- 40 a year: one for each front wheel of a patrol robot. The right wheel's layout mirrors the left's, given here.
- Job: turns the wheel carrier when the tie rod pushes or pulls.
- Datum: the steering pivot's axis, at the top face of the carrier's lug; x forward, y outboard.
- Carrier lug, aluminium: M8 threads at (−53, −10) and (−53, 30). 6 mm dowels at (−53, 2) and (−53, 18) stand 9 mm proud.
- Tie rod: its ball is centred at (−115, −25), with its upper face on the datum level. An M10 × 35 screw comes up through the 24 mm wide ball.
- Room: the wheel turns round the arm, on an axle 10 mm below the datum. The rim's inside radius is 79 mm at y = 44 and 93 mm at y = 29. The rim's edge is at y = 7, and outside it the tyre bulges to y = −2 at a radius of 165 mm.
- Load: up to 2,300 N along the rod, either way.
- Wet, salty road spray.

The ball sits 62 mm behind the lug's screws, and the rod pulls sideways on that overhang. The arm narrows to about 27 mm some 36 mm ahead of the ball. There 2,300 N makes 83 N m, and a 10 mm plate sees about 70 MPa. The rod also pulls 17 mm below the plate's middle, and that twist adds about 57 MPa of shear. S355 carries the two, about 120 MPa together, with a wide margin.

A flat plate is enough because the lug's top and the ball's upper face share one level. It also serves both wheels: turned over, it becomes the other hand. The M10 thread is cut in the plate itself, so no nut stands above it.

The outline widens to 58 mm over the lug, then slants inboard to stay inside the rim and clear of its edge. Two screws clamp the arm, and the dowels fix its angle. Their holes are reamed through arm and carrier while the two are bolted together, so they stay a pair. The blank is laser cut, tumbled and zinc plated.

The model, in build123d:

```python
"""Steering arm, as it lies on the left wheel's carrier.

y is measured from the robot's middle, so the steering pivot's axis is at x = 0, y = 245; z = 0 is the top face of the carrier's lug.
"""

import math
from functools import cache
from build123d import *

PIVOT_Y = 80
ARM = 165
BALL_Y = PIVOT_Y + ARM
STEER_ARM = 115
ACKERMANN = 25
LUG_X = -53
LUG_YS = (235, 275)
LEVER_T = 10
LUG_DOWEL, LUG_DOWEL_YS = (6, 18), (247, 263)
X = Vector(1, 0, 0)
Z = Vector(0, 0, 1)
UP_FROM = (Align.CENTER, Align.CENTER, Align.MIN)


def at(point, way=Z, x_dir=None):
    """A place whose z points that way."""
    way = Vector(way).normalized()
    return Plane(Vector(point), x_dir=x_dir or (X if abs(way.X) < 1e-6 else Z.cross(way)), z_dir=way).location


def rounded(points, radii=0, plane=Plane.XY):
    """The sketch of a polygon, with one radius for all corners or one for each."""
    radii = radii if isinstance(radii, (list, tuple)) else [radii] * len(points)
    turn = sum(a[0] * b[1] - a[1] * b[0] for a, b in zip(points, [*points[1:], points[0]]))
    face = Face(Wire.make_polygon([Vector(*p) for p in (points if turn > 0 else points[::-1])]))
    for point, radius in zip(points, radii):
        if radius:
            face = face.fillet_2d(radius, [min(face.vertices(), key=lambda v: math.dist((v.X, v.Y), point))])
    return plane * face


def boss(points, d, height, way=Z, mode=Mode.ADD):
    """Round bosses that rise from the points."""
    with Locations(*[at(p, way) for p in points]):
        Cylinder(d / 2, height, align=UP_FROM, mode=mode)


def holes(points, d, depth, way=Z):
    """Holes that open at the points, toward way."""
    boss(points, d, depth, -Vector(way), Mode.SUBTRACT)


@cache
def make_steering_arm():
    ball, (inner, outer) = (-STEER_ARM, BALL_Y - ACKERMANN), LUG_YS
    with BuildPart() as arm:
        extrude(rounded([(LUG_X + 7.5, inner - 9), (LUG_X + 7.5, outer + 9), (LUG_X - 11, outer + 9), (LUG_X - 26, inner + 7), (ball[0] - 13, ball[1] + 11), (ball[0] - 13, ball[1] - 15), (LUG_X - 30, ball[1] - 6)], [3, 3, 8, 15, 11, 11, 30]), LEVER_T)
        holes([(LUG_X, y, LEVER_T) for y in LUG_YS], 8.5, LEVER_T)
        holes([(LUG_X, y, LEVER_T) for y in LUG_DOWEL_YS], LUG_DOWEL[0], LEVER_T)
        holes([(*ball, LEVER_T)], 10, LEVER_T)
    return arm.part


result = make_steering_arm()
```
